This part bends a robot's hand and carries its last joint. From the wrist centre, x points to the tool and y runs along the bending axis.

- Bending reducer: seat at y 112, pilot 150, twenty M6 on 166.
- Opposite side: two bearing sleeves, spigot 45 and flange 60, seated at y −63 at x 0 and 108; a 16 mm pin at x 54. Three 58 mm gears run there in oil from y −73, under a cover seated at y −80.
- Tool reducer: seat at x 147, pilot 116, twelve M6 on 167 at ±20, 39, 58, 118, 130 and 142° from +y, and a 6 mm dowel on the same circle at +y. Two mitre gears, 43 across, drive it from the second sleeve; their axes meet at x 108, in the same oil.
- Between the sides: a wrist body 104 wide, whose neck is 107 across at 115 from the centre and 110 at 153. It swings ±125° onto buffers. Toward the bending reducer it ends in a disc 152 across, from y 30 to 52.
- Twelve M8 screws in that body, at radius 66, are tightened from −y with this part in place.
- Load: 600 N m held, 2,200 at the peak; washed daily. 500 a year.

The wrist body has to swing between two supports, so the shape is a fork with a round head. It hangs at the far end of the robot, where weight costs most, so I cast it in A356 and machine it from three sides. The buffers' threads and the oil plugs' holes run at a slant, and are drilled in a jig.

The fork is 111 mm wide inside, 3 mm clear of the body on the gears' side and 4 mm on the reducer's. Its root is formed by two slopes set for a swing of 127°, with the buffers let into them so that they are met first. But the neck widens outward, and would strike the outer edges of plain slopes at 126.4°, when the buffers have given only about 1 mm. So the middle 40 mm of those edges is cast 2 mm further back, running out to nothing at 115 from the centre. The neck then clears them up to 127°, and the buffers can give about 2 mm.

The reducer's side is a ring with a pilot 56 mm deep. The other side is a 25 mm cheek with a shallow pocket, floor at y −70, for the gears. The sleeves' seats are sunk 7 mm further, so their flanges stay clear of the teeth.

The twelve screws sit behind that cheek. Two 8.5 mm holes let a key through, and turning the housing brings each screw in line with one. They lie under the cover's gasket, which closes them again.

The model, in CadQuery:

```python
"""Swivel housing. A5 is the bending axis, A6 the tool's; the origin is the wrist's centre."""

import math
import cadquery as cq

X = cq.Vector(1, 0, 0)
Y = cq.Vector(0, 1, 0)
STOCK = 2
LEAD_IN = 0.5  # chamfer on seats and shaft ends
SEAL_LEAD = 1.2  # on the radius, at 30 degrees, where an O-ring enters a bore
SEATED = 0.02  # interference on the diameter, for the dowel
PITCH = {4: 0.7, 5: 0.8, 6: 1}


class Seat:
    def __init__(self, at, axis, d, high, hole=0, kind="face", span=0):
        self.at, self.axis, self.d, self.high = at, axis, d, high
        self.hole, self.kind, self.span = hole, kind, span


class Hole:
    def __init__(self, at, along, d, depth, pitch=0):
        self.at, self.along, self.d, self.depth, self.pitch = at, along, d, depth, pitch


def facing(at, z):
    """A plane whose normal points along z."""
    z = cq.Vector(z).normalized()
    return cq.Plane(cq.Vector(at), Y if abs(z.x) > 0.9 else X - z * z.x, z)


def polar(r, angle):
    return r * math.cos(math.radians(angle)), r * math.sin(math.radians(angle))


def evenly(count, start=0):
    return tuple(start + 360 * k / count for k in range(count))


def both(angles):
    return [way * a for way in (1, -1) for a in angles]


def circle_of(place, r, angles, z=0):
    """Points on a pitch circle about the z of a place."""
    return [place.toWorldCoords((*polar(r, a), z)) for a in angles]


def outline(corners, place):
    """A closed outline through corners (u, v) or (u, v, radius), in the x-y plane of a place."""
    points, spans = [cq.Vector(c[0], c[1]) for c in corners], []
    for k, p in enumerate(points):
        r = corners[k][2] if len(corners[k]) > 2 else 0
        a, b = (points[k - 1] - p).normalized(), (points[(k + 1) % len(points)] - p).normalized()
        half = a.getAngle(b) / 2
        if r:
            run = r / math.tan(half)
            spans.append((p + a * run, p + (a + b).normalized() * (r / math.sin(half) - r), p + b * run))
        else:
            spans.append((p,))
    wire = cq.Workplane(place).moveTo(spans[0][-1].x, spans[0][-1].y)
    for start, *arc in spans[1:] + spans[:1]:
        wire = wire.lineTo(start.x, start.y)
        if arc:
            wire = wire.threePointArc(*[(p.x, p.y) for p in arc])
    return wire.close()


def spun(corners, place):
    """The solid of a half section (r, z), turned about the z of a place."""
    upright = cq.Plane(place.origin, place.xDir, place.yDir * -1)
    return outline(corners, upright).revolve(360, (0, 0, 0), (0, 1, 0))


def side_view(y):
    """The plane at y in which (u, v) are x and z; it faces -y."""
    return facing((0, y, 0), -Y)


def oblong(at, axis, d, high, span=0):
    base = cq.Workplane(facing(at, axis))
    return (base.slot2D(span + d, d) if span else base.circle(d / 2)).extrude(high)


def cored(seats):
    """What the mould leaves free of the larger seats: all but the allowance."""
    cuts = cq.Workplane()
    for s in seats:
        if s.d > 32:
            floor = -STOCK if s.hole == s.d else STOCK
            cuts.add(oblong(cq.Vector(s.at) + s.axis * floor, s.axis, s.d - 2 * STOCK, s.high + STOCK + 1 - floor, s.span))
    return cuts


def lead_in(kind):
    """How wide and how deep the chamfer of a seat is."""
    return (SEAL_LEAD, SEAL_LEAD * math.sqrt(3)) if kind == "seal" else (LEAD_IN, LEAD_IN)


def milled(seats):
    cuts = cq.Workplane()
    for s in seats:
        r, top, (wide, deep) = s.d / 2, s.high + STOCK + 1, lead_in(s.kind)
        mouth = [(0, 0), (r, 0), (r, s.high - deep), (r + wide, s.high), (r + wide, top), (0, top)]
        cuts.add(spun(mouth, facing(s.at, s.axis)) if s.kind in ("fit", "seal") else oblong(s.at, s.axis, s.d, top, s.span))
    return cuts


def tapped(points, along, d, depth):
    return [Hole(p, along, d, depth, PITCH[d]) for p in points]


def plain(points, along, d, depth):
    return [Hole(p, along, d, depth) for p in points]


def tap_drill(hole):
    return round(hole.d - hole.pitch + 0.01, 1)


def drilled(holes):
    cuts = cq.Workplane()
    for h in holes:
        r, core, end = h.d / 2, tap_drill(h) / 2, h.depth + 3 * h.pitch
        if h.pitch:
            profile = [(0, -0.1), (r, -0.1), (r, h.depth), (core, h.depth), (core, end), (0, end + 0.6 * core)]
        else:
            profile = [(0, -0.1), (r, -0.1), (r, end), (0, end + 0.6 * r)]
        cuts.add(spun(profile, facing(h.at, h.along)))
    return cuts


def section(x, y0, y1, z0, z1, n, mid):
    """The outline across X at x: y0 to y1 wide at height mid, z0 to z1 high. n (above, below): 2 an ellipse, 6 nearly square."""
    y, half, edges = (y0 + y1) / 2, (y1 - y0) / 2, []
    for high, power in zip((z1 - mid, z0 - mid), n):
        turns = [k * math.pi / 400 for k in range(401)]
        rise = [abs(math.sin(t)) ** (2 / power) if 0 < k < 400 else 0 for k, t in enumerate(turns)]
        fine = [cq.Vector(x, y + half * math.copysign(abs(math.cos(t)) ** (2 / power), math.cos(t)), mid + high * r) for t, r in zip(turns, rise)]
        run = [0]
        for a, b in zip(fine, fine[1:]):
            run.append(run[-1] + (b - a).Length)
        points = [fine[0]]
        for k in range(1, 14):
            s = run[-1] * k / 14
            i = next(j for j, length in enumerate(run) if length > s) - 1
            points.append(fine[i] + (fine[i + 1] - fine[i]) * ((s - run[i]) / (run[i + 1] - run[i])))
        points.append(fine[-1])
        ways = [cq.Vector(0, 0, way * high).normalized() * (run[-1] / 14) for way in (1, -1)]
        edges.append(cq.Edge.makeSpline(points, tangents=ways, parameters=[float(k) for k in range(15)], scale=False))
    return cq.Wire.assembleEdges(edges)


def even(rows, count):
    """Rows at even steps, on curves that pass through the given ones and never overshoot them."""
    steps = [math.hypot(b[0] - a[0], max(abs(v - u) for u, v in zip(a[1:5], b[1:5]))) for a, b in zip(rows, rows[1:])]
    rates = [[(v - u) / h for u, v in zip(a, b)] for a, b, h in zip(rows, rows[1:], steps)]
    slopes = [rates[0], *([2 * p * q / (p + q) if p * q > 0 else 0 for p, q in zip(a, b)] for a, b in zip(rates, rates[1:])), rates[-1]]
    out = []
    for i in range(count):
        s, k = i * sum(steps) / (count - 1), 0
        while k < len(steps) - 1 and s > steps[k]:
            s, k = s - steps[k], k + 1
        t, h = s / steps[k], steps[k]
        out.append([(1 + 2 * t) * (1 - t) ** 2 * a + t * (1 - t) ** 2 * h * p + t * t * (3 - 2 * t) * b + t * t * (t - 1) * h * q for a, b, p, q in zip(rows[k], rows[k + 1], slopes[k], slopes[k + 1])])
    return out


def body(rows, count):
    """A smooth solid along X through rows (x, y0, y1, z0, z1, n above, n below, mid)."""
    return cq.Solid.makeLoft([section(*r[:5], r[5:7], r[7]) for r in even(rows, count)])


def beside_lug(angle, r, off):
    """(x, z) about a level axis: r along a lug that stands at that angle, and off to its anticlockwise side."""
    return tuple(a + b for a, b in zip(polar(r, angle), polar(off, angle + 90)))


def buffer_place(angle, r, off, y):
    """The foot of a buffer that faces such a lug."""
    (x, z), (u, v) = beside_lug(angle, r, off), polar(-off, angle + 90)
    return facing((x, y, z), (u, 0, v))


MOTOR_ANGLES = evenly(4, 45)

ALONG = facing((0, 0, 0), X)
ACROSS = facing((0, 0, 0), Y)  # z along the A5 axis
DISC_R = 76
A5_BOLTS = 66
A5_CASE_R = 75
A5_RIM = 83
A5_FLANGE = (112, 124)
A5_RIM_ANGLES = evenly(20, 9)
HEAD_FACE = 147
HEAD_OD = 180
A6_PILOT = 58
A6_RIM = 83.5
A6_RIM_ANGLES = both((20, 39, 58, 118, 130, 142))
HEAD_DOWEL = 0
SIDE_STEP = 2 * 27  # module by teeth: from the A5 axis to the pin, and on to the second sleeve
SLEEVE_SPIGOT, SLEEVE_FLANGE, SLEEVE_Z, SLEEVE_BOLTS = 45, 60, (30, 63, 68), 26.5
FORK_GAP, COVER_FACE, SIDE_FLOOR, SWING_CLEAR, NECK_CLEAR, IDLER_SHANK = 55, -80, -70, 127, 53.5, 16
COVER_OUTLINE = [(-62, -60, 32), (20, -72, 400), (143, -62, 22), (143, 62, 22), (20, 72, 400), (-62, 60, 32)]
COVER_SCREWS = [(x, way * z) for x, z in ((-39, 50), (39, 58), (120, 50)) for way in (1, -1)]
SWIVEL_PLUGS = [facing((116, *polar(85, a)), (0, *polar(1, a))) for a in both([125])]  # filler and drain
SWIVEL_BOSS, FORK_WALL = (20, 32), 6  # round each plug, in the fork's corner; and between the fork's root and the oil
A5_BUFFER, A5_STOP_R = (30, 12), 115  # let into the root of the fork; the neck meets them at 126 degrees
RELIEF_WIDE, RELIEF_RUN = 40, 19  # the middle of each slope falls back 1 in 19 from the buffer outward, because the neck widens
A5_STOPS = [buffer_place(way * (180 - SWING_CLEAR), A5_STOP_R, -way * (NECK_CLEAR + A5_BUFFER[1] - 2), 0) for way in (1, -1)]
DRIVER_HOLES = circle_of(side_view(COVER_FACE), A5_BOLTS, both([48]))  # under the gasket: swivelling brings each of the body's M8 screws in line with one
SWIVEL_ROWS = [(30, -76, 110, -62, 62, 3.4, 3.4, 0), (80, -78, 107, -74, 74, 3, 3, 0), (112, -84, 99, -83, 83, 2.4, 2.4, 0), (137, -88, 89, -88.5, 88.5, 2, 2, 0)]
SWIVEL_SEATS = [
    Seat((HEAD_FACE, 0, 0), X, HEAD_OD + 8, 1, 2 * A6_PILOT - 10),
    Seat((HEAD_FACE - 10, 0, 0), X, 2 * A6_PILOT, 10, 46, "fit"),
    Seat((0, A5_FLANGE[0], 0), Y, 200, 1, 2 * A5_CASE_R - 10),
    Seat((0, FORK_GAP, 0), Y, 2 * A5_CASE_R, A5_FLANGE[0] - FORK_GAP, 2 * A5_CASE_R, "fit"),
    Seat((42, COVER_FACE, 0), -Y, 170, 10, 0, "face", 130),
    Seat((SIDE_STEP - 5, SIDE_FLOOR, 0), -Y, 82, SIDE_FLOOR - COVER_FACE, 0, "bore", 2 * SIDE_STEP - 10),
    *[Seat((x, -SLEEVE_Z[1], 0), -Y, SLEEVE_FLANGE + 1, -SIDE_FLOOR - SLEEVE_Z[1], 30, "bore") for x in (0, 2 * SIDE_STEP)],
    *[Seat((x, -z, 0), -Y, SLEEVE_SPIGOT, SLEEVE_Z[1] - z, SLEEVE_SPIGOT, "seal") for x, z in ((0, FORK_GAP - 1), (2 * SIDE_STEP, 10))],
]
SWIVEL_HOLES = [
    *tapped(circle_of(ALONG, A6_RIM, A6_RIM_ANGLES, HEAD_FACE), -X, 6, 16),
    *plain(circle_of(ALONG, A6_RIM, [HEAD_DOWEL], HEAD_FACE), -X, 6 - SEATED, 11),
    *tapped(circle_of(ACROSS, A5_RIM, A5_RIM_ANGLES, A5_FLANGE[0]), -Y, 6, 14),
    *tapped([(x, COVER_FACE, z) for x, z in COVER_SCREWS], Y, 5, 14),
    *tapped([p for x in (0, 2 * SIDE_STEP) for p in circle_of(facing((x, 0, 0), -Y), SLEEVE_BOLTS, MOTOR_ANGLES, SLEEVE_Z[1])], Y, 4, 10),  # the first four go through, and take thread sealant
    *plain([(SIDE_STEP, SIDE_FLOOR, 0)], Y, IDLER_SHANK, -SIDE_FLOOR - FORK_GAP + 2),
]
SWIVEL_JIG_HOLES = [
    *plain(DRIVER_HOLES, Y, 8.5, -COVER_FACE - FORK_GAP),
    *[Hole(s.origin, -s.zDir, 6, 10, PITCH[6]) for s in A5_STOPS],
    *[h for p in SWIVEL_PLUGS for h in (Hole(p.toWorldCoords((0, 0, 4)), -p.zDir, 10, 15, 1), Hole(p.toWorldCoords((0, 0, 4)), -p.zDir, 7, 66))],
]


def swivel_casting():
    c, s = polar(1, 180 - SWING_CLEAR)
    reach = lambda z: (NECK_CLEAR + c * abs(z)) / s  # a neck 107 across throughout would swing up to this line
    fork = outline([(-130, -130), (reach(130), -130), (reach(0), 0, 30), (reach(130), 130), (-130, 130)], side_view(FORK_GAP + 1)).extrude(2 * FORK_GAP + 1)
    oil_room = oblong((85, 0, 0), X, 50, HEAD_FACE - 85).cut(fork.translate((FORK_WALL / s, 0, 0)))
    below_cover = cq.Workplane(side_view(COVER_FACE - STOCK)).center(40, 0).rect(240, 200).extrude(38)

    swivel = (
        spun([(0, FORK_GAP + 1), (99, FORK_GAP + 1, 4), (100, 80, 60), (93, A5_FLANGE[0] + STOCK), (0, A5_FLANGE[0] + STOCK)], ACROSS)
        .union(cq.Workplane(obj=body(SWIVEL_ROWS, count=8)))
        .union(spun([(0, 112), (82, 112), (HEAD_OD / 2, 124, 10), (HEAD_OD / 2, HEAD_FACE + STOCK), (0, HEAD_FACE + STOCK)], ALONG))
        .union(outline(COVER_OUTLINE, side_view(-FORK_GAP)).extrude(-COVER_FACE - FORK_GAP + STOCK))
        .cut(below_cover)
        .cut(fork)
    )

    near, far = A5_STOP_R - RELIEF_RUN, A5_STOP_R + 3 * RELIEF_RUN  # along the neck
    for way in (1, -1):
        slope = facing((0, way * RELIEF_WIDE / 2, 0), Y * -way).rotated((0, 0, 180 - SWING_CLEAR))
        swivel = swivel.cut(outline([(near, 1 - NECK_CLEAR), (far, -3 - NECK_CLEAR), (far, 0), (near, 0)], slope).extrude(RELIEF_WIDE))

    for p in SWIVEL_PLUGS:
        swivel = swivel.union(cq.Workplane(p).circle(SWIVEL_BOSS[0] / 2).extrude(-SWIVEL_BOSS[1]))

    swivel = swivel.cut(oblong((0, 20, 0), Y, 2 * (DISC_R + 3), FORK_GAP + 1 - 20)).cut(oil_room)

    for s in A5_STOPS:
        swivel = swivel.cut(cq.Workplane(s).circle(A5_BUFFER[0] / 2 + 1.5).extrude(A5_BUFFER[1]))

    return swivel.cut(cored([s for s in SWIVEL_SEATS if s.kind != "face"]))


casting = swivel_casting()
seats = SWIVEL_SEATS
holes = SWIVEL_HOLES + SWIVEL_JIG_HOLES

result = casting.cut(milled(seats)).cut(drilled(holes))
```
